A conical projection screen is held by seven upright ribs at 30° spacing, 21 a year, that stand on a lower rail, 32 mm wide with its top face at z = 64 mm; the middle five also carry an upper rail, underside at z = 1,331 mm. They lean outward 12.5°, so that their middle passes within a few millimetres of the rails' centrelines at radii of 1,760 and 2,045 mm, and two curved aluminium battens, 40 × 5 mm, are welded across their front; on the middle rib the batten halves butt end to end. Roof loads reach a rib through the upper rail, up to 0.7 kN.

The rib needs a broad front and little depth: broad, because two batten ends must share it, and shallow, to sit on a lower rail that is only 32 mm wide. A 40 × 20 × 2 mm hollow section laid flat gives each batten end 20 mm to weld to.

It is weakest against buckling across its 20 mm depth. With 13,500 mm⁴ over 1,298 mm, aluminium 6061 holds π² × 69,000 × 13,500 / 1,298² = 5.5 kN, nearly eight times the load.

Both ends are sawn at 12.5°, so they stand level on the lower rail and under the upper one. All seven ribs are then the same part, cut at one saw setting. There are no holes; rails and battens are welded on.

The model, in build123d:

```python
"""Screen rib, lying along x about its middle: the upper end is at +x, and y points outward, away from the screen."""

import math
from build123d import *

def cos(degrees):
    return math.cos(math.radians(degrees))


def tan(degrees):
    return math.tan(math.radians(degrees))


SCREEN_LEAN = 12.5
RIB_BOX = (20, 40, 2)
LOWER_RAIL_BOX = (32, 64, 2)
UPPER_RAIL_Z = 1331


def section(box):
    """A flat bar (w, h), or a hollow section (w, h, wall) with corners of twice its wall."""
    with BuildSketch() as face:
        if len(box) == 2:
            Rectangle(*box)
        else:
            w, h, wall = box
            RectangleRounded(w, h, 2 * wall)
            RectangleRounded(w - 2 * wall, h - 2 * wall, wall, mode=Mode.SUBTRACT)
    return face.sketch


box = RIB_BOX
length = (UPPER_RAIL_Z - LOWER_RAIL_BOX[1]) / cos(SCREEN_LEAN)
start = SCREEN_LEAN
end = SCREEN_LEAN

with BuildPart() as bar:
    extrude(Plane.YZ * section(box), amount=length / 2 + box[0], both=True)
    split(bisect_by=Plane((-length / 2, 0, 0), z_dir=(1, -tan(start), 0)), keep=Keep.TOP)
    split(bisect_by=Plane((length / 2, 0, 0), z_dir=(1, -tan(end), 0)), keep=Keep.BOTTOM)

result = bar.part
```
